- Job: the upright right side of a tracked mower's lower frame. It joins track beam, gear motor, deck lift and cross tubes.
- Datum: x forward, z up from the ground; outer face at y 290 from the middle.
- Track beam: its flange meets the outer face at z 147 to 151, x −320 to 260.
- Cross tubes meet the inner face: x −352 to −322, z 247 to 327; and x 380 to 410, z 277 to 337.
- Rail strip: a 3 mm angle that closes the wall's top to a box rail. It meets the inner face at z 277 to 280, x −89 to 380; its upper edge stands at z 333, y 252 to 255.
- Lift pivots: 24 mm spigots at (296, 313) and (−5, 313). Actuator lugs stand at x 75, z 337.
- Gear motor: output at (−193, 292); 106 mm motor passes inward, centred 64 higher. Four M8 screws at (±58, +18) and (±42, −30) from the output need 1.5 mm float.
- Side panel: M6 rivet nut at (−102, 312).
- Load: 1,040 N up and 1,040 N inward at ground level, at y 385.
- Outdoors, wet. 500 a year.

The load bends the plate most near its top. At z 277 the inward force has a lever of 277 mm, and the upward force relieves it over 97 mm from the plate's middle: 1,040 × (277 − 97) mm = 187 Nm. Over 567 mm of plate, 4 mm thick, that is 124 MPa if it spreads evenly. It won't, so the steel is S355.

The wall is one laser-cut blank with one fold. The fold gives a top flange 38 wide at z 337, which stiffens the edge and carries the actuator lugs. The flange starts at x −120, ahead of the motor. Behind it the plate ends at z 329, so the motor's 110 mm clearance circle becomes an open notch.

The foot runs down to z 140, which leaves 7 mm under the beam's flange for a second weld. The gear case's holes are 11 mm, for the float asked.

The pivot holes are 24.5 mm and come within 4 mm of the bend, which would distort them. They are drilled after folding, with the holes for the gear case and the rivet nut.

CAD program (build123d, mm):

```python
"""Right side wall, drawn in the side view: x forward, y up from the ground, z outward from the inner face, which lies 286 from the machine's middle."""

import functools
from build123d import *

PLATE = 4
SPROCKET_X = -193
SPROCKET_Z = 292
MOTOR_UP = 64
MOTOR_D = 106
GEAR_BOLTS = [(-58, 18), (58, 18), (-42, -30), (42, -30)]
GEAR_HOLE = 11
FRONT_X = 410
RAIL_TOP, RAIL_H, RAIL_W = 337, 60, 38
RAIL_BOTTOM = RAIL_TOP - RAIL_H
WALL_REAR, WALL_THROAT, WALL_TOE, WALL_FOOT = -352, 215, 260, 140
FLANGE_REAR = -120
WALL_HOLES = [(42, 167), (134, 167)]
BEAM_X = 320
TUBE = 30
SILL_Z, BOX_TUBE_H = 312, 80
NUT_HOLE, NUT_HEAD = 9, 11  # countersunk M6 rivet nut
WALL_SCREW_X = -102
BOX_FLOOR = SILL_Z + TUBE / 2
FRONT_PIVOT, REAR_PIVOT = (296, 313), (-5, 313)
PIVOTS = (FRONT_PIVOT, REAR_PIVOT)
BOSS_HOLE = 24.5


def rounded(corners):
    """A face through corners (x, y) or (x, y, radius)."""
    with BuildSketch() as face:
        points = [c[:2] for c in corners]
        area = sum(a[0] * b[1] - b[0] * a[1] for a, b in zip(points, points[1:] + points[:1]))
        Polygon(*(points if area > 0 else points[::-1]), align=None)
        for x, y, radius in (c for c in corners if len(c) > 2):
            fillet(face.vertices().sort_by_distance((x, y, 0))[0], radius)
    return face.sketch


def folded(points, t, radius=None):
    """Section of folded sheet: one face runs through the points, and the metal lies to their left."""
    radius = radius or t
    ways = [(Vector(b) - Vector(a)).normalized() for a, b in zip(points, points[1:])]
    near, far = [], []
    for point, before, after in zip(points, ways[:1] + ways, ways + ways[-1:]):
        left = Vector(0, 0, 1).cross(before + after) / (1 + before.dot(after))
        turn = before.cross(after).Z
        radii = [(), ()] if abs(turn) < 1e-9 else [(radius + t,), (radius,)][:: 1 if turn > 0 else -1]
        near.append((*point, *radii[0]))
        far.append((point[0] + t * left.X, point[1] + t * left.Y, *radii[1]))
    return rounded(near + far[::-1])


@functools.cache
def make_right_side_wall():
    nose, fold = FRONT_X - TUBE, RAIL_TOP - 2 * PLATE
    with BuildPart() as wall:
        with BuildSketch():
            add(rounded([
                (-BEAM_X, WALL_FOOT), (WALL_TOE, WALL_FOOT), (WALL_TOE, 168, 8), (WALL_THROAT, 168, 30), (WALL_THROAT, RAIL_BOTTOM, 30), (FRONT_X, RAIL_BOTTOM, 5),
                (FRONT_X, RAIL_TOP), (nose, RAIL_TOP), (nose, fold - PLATE), (nose - PLATE, fold - PLATE), (nose - PLATE, fold),
                (WALL_REAR, fold), (WALL_REAR, BOX_FLOOR - BOX_TUBE_H - PLATE), (-BEAM_X, 200)]))
            with Locations((SPROCKET_X, SPROCKET_Z + MOTOR_UP)):
                Circle(MOTOR_D / 2 + 2, mode=Mode.SUBTRACT)
            with Locations(*[(SPROCKET_X + x, SPROCKET_Z + z) for x, z in GEAR_BOLTS]):
                Circle(GEAR_HOLE / 2, mode=Mode.SUBTRACT)
            with Locations(*WALL_HOLES):
                Circle(5, mode=Mode.SUBTRACT)
        extrude(amount=PLATE)
        with Locations((WALL_SCREW_X, SILL_Z, PLATE)):
            CounterSinkHole(NUT_HOLE / 2, NUT_HEAD / 2, depth=PLATE, counter_sink_angle=90)
        with BuildSketch(Plane.YZ.offset(FLANGE_REAR)):  # the top of the rail
            add(folded([(RAIL_TOP, PLATE - RAIL_W), (RAIL_TOP, PLATE), (fold - 1, PLATE)], PLATE))
        extrude(amount=nose - PLATE - FLANGE_REAR)
        with BuildSketch():
            with Locations(*PIVOTS):
                Circle(BOSS_HOLE / 2)
        extrude(amount=PLATE, mode=Mode.SUBTRACT)
    return wall.part


result = make_right_side_wall()
```
